- Back of a social robot's head. It should give the head a lively spiked outline, recognisable across a hall.
- Datum: the head's tilt axis; +y rearward, z up.
- Face shell: ends on a leaning plane that crosses y = 0 at z 112 and runs 0.24 mm rearward per mm downward. Outline there: about 265 mm wide, from z -12 to 166.
- Its 8 mm threaded bosses (M3) point rearward and end at x ±106, y 21.6, z 43.5 and x ±79, y 4, z 116.5.
- Neck: 52 mm wide; a 20 mm mast rises inside the head at y 28 to 42, to z 82. The head nods ±20° about it, and cables pass behind.
- Chest top: z -45; never touch it.
- Load: a hand leaning on the crown with 100 N.
- It must come off without removing the face. 20 a year.

Hollow spikes that point several ways would lock in a simple mould. Powder printing in PA12 builds them without supports, and at 20 a year that settles the process. The hood is then sanded and painted.

The skin is 1.8 mm thick, to keep weight off the tilt axis. It starts on the face shell's outline with a 0.3 mm seam, rises into the spikes and closes about 158 mm behind the axis. Its double curvature stiffens it; the 100 N on the crown is still to be tested.

Four hollow posts, 11 mm outside and 7 mm inside, carry M3 screws from behind. Each post ends in a shallow socket that slips 1.5 mm over its boss, so the hood finds its place before it is screwed. The holes are 4 mm, because two large prints scatter against each other.

An opening 58 mm wide, from the seam back to y 50, clears mast and cables through the nod.

The model, in CadQuery:

```python
"""Hood. Heights count from the floor here: the head's tilt axis lies at y = 0, z = TILT_Z = 1147.5."""

import cadquery as cq

SIDES = (1, -1)  # left, right
BOSS_D = 8
POST_D, POST_BORE = 11, 7  # hollow posts that sink the screws of the rear shells
GRIP = 3
WIDE_HOLE = 4  # for M3, where two large prints scatter against each other
SEAM = 0.3
SERVO_L = 50
SERVO_NOSE = 11.5
SERVO_TAIL = SERVO_L - SERVO_NOSE
NECK_Z = 1103
NECK_BASE = 6
TILT_Z = NECK_Z + NECK_BASE + SERVO_TAIL
HEAD_WALL = 1.8
NECK_OPENING = (58, -30, 50)  # width, front y, back y
HOOD_SCREWS = [(s * x, z) for s in SIDES for x, z in ((106, 1191), (79, 1264))]
LEAN_Z, SEAM_LEAN = 1260, 0.24
HEAD_RING = [(0, 1315), (30, 1312), (58, 1302), (77, 1291), (94, 1274), (110, 1248), (120, 1220), (137, 1188), (131, 1172), (80, 1159), (54, 1137), (0, 1135)]
HOOD = [
    (SEAM, SEAM_LEAN, HEAD_RING),
    (14, 0.22, [(0, 1330), (26, 1329), (47, 1328), (64, 1324), (94, 1291), (113, 1251), (124, 1221), (145, 1188), (139, 1170), (82, 1159), (54, 1137), (0, 1135)]),
    (38, 0.17, [(0, 1347), (26, 1346), (62, 1352), (86, 1354), (107, 1312), (110, 1256), (122, 1222), (146, 1189), (140, 1170), (82, 1160), (53, 1140), (0, 1138)]),
    (66, 0.1, [(0, 1353), (26, 1349), (108, 1386), (133, 1391), (130, 1350), (101, 1262), (106, 1224), (116, 1194), (110, 1178), (77, 1165), (51, 1148), (0, 1145)]),
    (83, 0.07, [(0, 1354), (24, 1349), (110, 1386), (135, 1392), (129, 1350), (92, 1264), (92, 1228), (92, 1200), (86, 1184), (68, 1170), (46, 1156), (0, 1152)]),
    (98, 0.05, [(0, 1360), (20, 1351), (52, 1339), (72, 1326), (80, 1300), (81, 1266), (80, 1232), (77, 1206), (71, 1190), (59, 1177), (40, 1165), (0, 1161)]),
    (122, 0.02, [(0, 1376), (13, 1366), (29, 1337), (46, 1314), (57, 1294), (62, 1268), (62, 1242), (58, 1220), (52, 1206), (43, 1195), (28, 1186), (0, 1183)]),
    (148, 0, [(0, 1399), (9, 1392), (15, 1350), (21, 1318), (27, 1296), (31, 1276), (31, 1258), (29, 1244), (25, 1235), (20, 1228), (12, 1223), (0, 1221)]),
    (158, 0, [(0, 1390), (6, 1386), (8, 1352), (9, 1326), (10, 1310), (10, 1298), (10, 1288), (10, 1280), (9, 1274), (8, 1269), (5, 1265), (0, 1264)])]


def rods(places, d, y0, y1):
    """Cylinders along y, from y0 to y1 as counted from each place."""
    return (
        cq.Workplane("ZX")
        .pushPoints([(z, x, y + y0) for x, y, z in places])
        .cylinder(y1 - y0, d / 2, centered=(True, True, False))
    )


def blended(points, closed):
    """The control polygon of a cubic B-spline, halved once."""
    n = len(points)
    if closed:
        return [p for k in range(n) for p in ((points[k - 1] + points[k] * 6 + points[(k + 1) % n]) / 8, (points[k] + points[(k + 1) % n]) / 2)]
    inner = [p for k in range(1, n - 1) for p in ((points[k - 1] + points[k] * 6 + points[k + 1]) / 8, (points[k] + points[k + 1]) / 2)]
    return [points[0], (points[0] + points[1]) / 2, *inner, points[-1]]


def head_rings(cage):
    """Smooth rings of a head shell from its control rings."""
    rings = [[cq.Vector(x, y + lean * (LEAN_Z - z), z) for x, z in mirrored([(-x, z) for x, z in half[::-1]])] for y, lean, half in cage]
    rings = [blended(blended(ring, True), True) for ring in rings]
    return list(zip(*(blended(blended(line, False), False) for line in zip(*rings))))


def closed_curve(ring):
    return cq.Wire.assembleEdges([cq.Edge.makeSpline(list(ring), periodic=True, parameters=list(range(len(ring) + 1)))])


def skin(rings, wall=0.0, ends=(-1, -1)):
    """A smooth solid through rings. With a wall: the room inside it, which stops short of each end by the given lengths, or runs past."""
    if wall:
        n, last, moved, limits = len(rings[0]), len(rings) - 1, [], []
        for i, ring in enumerate(rings):
            runs = [b - a for a, b in zip(rings[max(i - 1, 0)], rings[min(i + 1, last)])]
            points = [p + run.cross(ring[(k + 1) % n] - ring[k - 1]).normalized() * wall for k, (p, run) in enumerate(zip(ring, runs))]
            if i in (0, last):
                axis = (ring[n // 3] - ring[0]).cross(ring[2 * n // 3] - ring[0]).normalized()
                level = ring[0].dot(axis) + (-ends[1] if i else ends[0])
                points = [p + run * ((level - p.dot(axis)) / run.dot(axis)) for p, run in zip(points, runs)]
                limits.append((axis, level))
            moved.append(points)
        (first_axis, low), (last_axis, high) = limits
        rings = [moved[0], *(ring for ring in moved[1:-1] if all(p.dot(first_axis) > low + 0.3 and p.dot(last_axis) < high - 0.3 for p in ring)), moved[-1]]
    return cq.Solid.makeLoft([closed_curve(ring) for ring in rings])


def mirrored(half):
    """A whole outline from its half, which starts and ends on the middle line."""
    return [*half, *((-x, z) for x, z in half[-2:0:-1])]


HOOD_POSTS = [(x, SEAM_LEAN * (LEAN_Z - z) + 5 + GRIP, z) for x, z in HOOD_SCREWS]


def hood_body(wall=0.0):
    return cq.Workplane(obj=skin(head_rings(HOOD), wall, (-1, 3)))


def neck_opening():
    """The opening in the head's underside, for the neck and the cables behind it."""
    width, front, back = NECK_OPENING
    return (
        cq.Workplane("XY", origin=(0, (front + back) / 2, TILT_Z - 25))
        .rect(width, back - front)
        .extrude(42)
        .edges("|Z")
        .fillet(8)
    )


def make_hood():
    room = hood_body(HEAD_WALL).cut(rods(HOOD_POSTS, POST_D, -GRIP - 1.5, 160))
    return (
        hood_body()
        .cut(room)
        .cut(rods(HOOD_POSTS, POST_BORE, 0, 160))
        .cut(rods(HOOD_POSTS, WIDE_HOLE, -GRIP, 0))
        .cut(rods(HOOD_POSTS, BOSS_D + 1.2, -GRIP - 2, -GRIP))
        .cut(neck_opening())
    )


result = make_hood()
```
